- A cabinet with two doors needs a rail below and a rail above its front opening. One design should serve both places; 120 a year.
- It is welded between two 40 mm square posts whose facing sides are 1,000 mm apart.
- M5 screws enter from the opening's side. There is no access to the rail's inside or back. Positions, from mid-length and from the front face:
  - door pivots: ±486, 10 mm
  - magnetic catch: ±28, 27 mm
  - door stay posts, lower rail only: ±286, 30 mm
- Each door weighs about 3.6 kg and stands on its lower pivot.
- The upper rail also carries up to 540 N near mid-length, from beams welded to its back.
- Indoor use; coated after welding.

Screws from one side into a closed section call for rivet nuts, so the rail can be plain 40 x 40 x 2 tube in S235, sawn to 1,000 mm and drilled on one face only.

All six holes are 7 mm, the size for an M5 rivet nut. The pattern is symmetrical about mid-length, so the same rail turned over serves above the opening. There the two stay holes are not needed, and they vent the tube during welding.

With 540 N at mid-length and the ends taken as free, the moment is 540 x 1,000/4 = 135,000 N mm. At the catch holes, which weaken the tension side of the upper rail, that gives about 40 MPa. The welded ends lower it further.

The part in CadQuery (millimetres):

```python
"""Front rail, along z from one end, so mid-length is z = 500. The front face is x = -20, and the holes are in the face y = 20, toward the opening."""

import cadquery as cq

RIVET_NUT = {4: (6, 9), 5: (7, 11)}  # thread: hole, length; thin sheet and tube take them
TUBE, TUBE_WALL, TUBE_R = 40, 2, 3
WIDTH, FRONT, BACK = 1080, -400, 340
SPAN_X = WIDTH - 2 * TUBE
DOOR_W = 494.5
DOOR_D = 20
DOOR_GAP = 3
PIVOT_IN = 10
STAY_PIN = (200, 20)
CATCH_SCREWS = (-28, 28)
CATCH_D = 14
RIB_Y = (FRONT + TUBE / 2, -45, BACK + TUBE / 2)


def box_tube(length, high=TUBE):
    bore = (
        cq.Workplane("XY")
        .rect(TUBE - 2 * TUBE_WALL, high - 2 * TUBE_WALL)
        .extrude(length)
        .edges("|Z")
        .fillet(TUBE_R - TUBE_WALL)
    )
    return cq.Workplane("XY").rect(TUBE, high).extrude(length).edges("|Z").fillet(TUBE_R).cut(bore)


PIVOT_X, PIVOT_Y, CATCH_Y = DOOR_GAP / 2 + DOOR_W - PIVOT_IN, FRONT + DOOR_D / 2, FRONT + DOOR_D + CATCH_D / 2
DOOR_NUTS = [(-PIVOT_X, PIVOT_Y), (PIVOT_X, PIVOT_Y), *((x, CATCH_Y) for x in CATCH_SCREWS)]
STAY_NUTS = [(side * (PIVOT_X - STAY_PIN[0]), PIVOT_Y + STAY_PIN[1]) for side in (-1, 1)]
FRONT_RAIL_HOLES = [(y - RIB_Y[0], SPAN_X / 2 + x) for x, y in DOOR_NUTS + STAY_NUTS]

drills = (
    cq.Workplane("XZ", origin=(0, TUBE / 2, 0))
    .pushPoints(FRONT_RAIL_HOLES)
    .circle(RIVET_NUT[5][0] / 2)
    .extrude(TUBE_WALL)
)
rail = box_tube(SPAN_X).cut(drills)

result = rail
```
